Each of two 40 mm square servo motors in a robot's forearm hangs through an opening in a cast wall, and this part holds it there and lets it slide 3 mm along the forearm to tension its belt. From the motor's axis, with x along the forearm and y up, the opening spans ±23 mm in x and −23 to +29 mm in y; the wall has M4 threads at (±31, 0) and (0, −28), and the room ends 28 mm above and 40 mm below. The motor has a 30 mm pilot, 2.5 mm high, and two M4 screws opposite each other on a 46 mm circle at 45°; its peak torque is 0.8 N m on a pulley of 12.7 mm pitch radius. With two in each robot, 600 are needed a year.

The belt's working pull is small, 0.8 / 0.0127 = 63 N at peak, so three screws and a thin plate are enough.

The threads lie on three sides of the opening. I draw the outline as arcs of 8 mm radius round them, joined to two of 9 mm above the motor's axis. It reaches 24 mm up and 36 mm down, inside the room, and leaves out the corners that a rectangle would waste.

Three parallel slots, 4.5 mm wide and 3 mm between end centres, give the travel. All run along the forearm, so the motor slides without turning.

At 5 mm thick, the plate gives an M4 thread seven turns and takes the whole motor pilot. The motor is screwed on first, and both go in from outside.

Laser cutting 5052-H32 makes this outline as cheaply as a plain one. The pilot bore and two threads are machined afterwards.

The model, in CadQuery:

```python
"""Wrist motor plate."""

import math
import cadquery as cq

LEAD = 0.5  # lead-in chamfer of bores, spigots and shaft ends
CLEARANCE = {3: 3.4, 4: 4.5, 5: 5.5, 6: 6.6, 8: 9, 10: 11, 16: 18}


def tangents(circles):
    """The straight runs of a line laid anticlockwise round circles (x, y, r); a negative r is a hollow. Gives (leaves, meets the next)."""
    runs = []
    for (x0, y0, r0), (x1, y1, r1) in zip(circles, circles[1:] + circles[:1]):
        way = math.atan2(y1 - y0, x1 - x0) - math.asin((r1 - r0) / math.hypot(x1 - x0, y1 - y0))
        nx, ny = math.sin(way), -math.cos(way)
        runs.append(((x0 + r0 * nx, y0 + r0 * ny), (x1 + r1 * nx, y1 + r1 * ny)))
    return runs


def contour(circles):
    """The closed outline along that line."""
    runs = tangents(circles)
    outline = cq.Workplane("XY").moveTo(*runs[0][0])
    for (_, b), (c, _) in zip(runs, runs[1:] + runs[:1]):
        outline = outline.lineTo(*b).tangentArcPoint(c, relative=False)
    return outline.close()


# AC servo motor
SERVO_40_PILOT = 30
SERVO_40_PCD = 46
SERVO_40_SCREW = 4

WRIST_PLATE_T = 5
WRIST_PLATE = [(31, 0, 8), (15, 15, 9), (-15, 15, 9), (-31, 0, 8), (0, -28, 8)]  # arcs about the motor's axis
WRIST_PLATE_HOLES = [(x, z) for x, z, r in WRIST_PLATE if r == 8]
SLIDE = 3  # travel of a motor plate, to tension its belt

plate = (
    contour(WRIST_PLATE)
    .extrude(WRIST_PLATE_T)
    .faces(">Z")
    .workplane(origin=(0, 0, 0))
    .hole(SERVO_40_PILOT)
    .pushPoints(WRIST_PLATE_HOLES)
    .slot2D(SLIDE + CLEARANCE[4], CLEARANCE[4])
    .cutThruAll()
    .polarArray(SERVO_40_PCD / 2, 45, 360, 2)
    .hole(SERVO_40_SCREW)
)

# lead-in for the motor's pilot
plate = plate.faces("<Z").edges(cq.selectors.RadiusNthSelector(-1)).chamfer(LEAD)

result = plate
```
